In a small toy drone, a flat lithium pouch lies loose in its bay under a circuit board, held lengthwise by a low catch in the floor. Something must press it down so that it stays behind the catch and doesn't rattle.
- The gap from the pouch's top to the board's underside is 4.0 mm, and 3.4 mm once the pouch has swollen by a tenth.
- The connectors under the board leave a free strip in the middle, 10.4 mm wide and 17 mm long.
- The pouch slides in and out lengthwise when it is changed, so the part stays with the board.
- It must never press hard on the pouch, and must not conduct.
- 100,000 a year.

The gap changes by 0.6 mm over the pouch's life, so the part has to be soft: a block of foam, die cut from self-adhesive sheet and stuck to the board.

At 5 mm thick it is squeezed by a fifth in the 4.0 mm gap, enough to keep pressing. When the pouch swells, the squeeze grows to 1.6 / 5, about a third, which soft foam still takes gently. A 4 mm sheet would only touch a new pouch and not hold it.

In plan it is 10 x 7 mm. That leaves 1.7 mm to the connectors on each side, so it needs no exact placing. The corners are rounded to 1 mm, because sharp ones would peel first as the pouch slides past.

CAD program (CadQuery, mm):

```python
"""Cell pad."""

import cadquery as cq

CELL_PAD = (10, 7, 5)


def pad(length, width, thickness):
    return (
        cq.Workplane("XY")
        .rect(length, width)
        .extrude(thickness)
        .edges("|Z")
        .fillet(1)
    )


result = pad(*CELL_PAD)
```
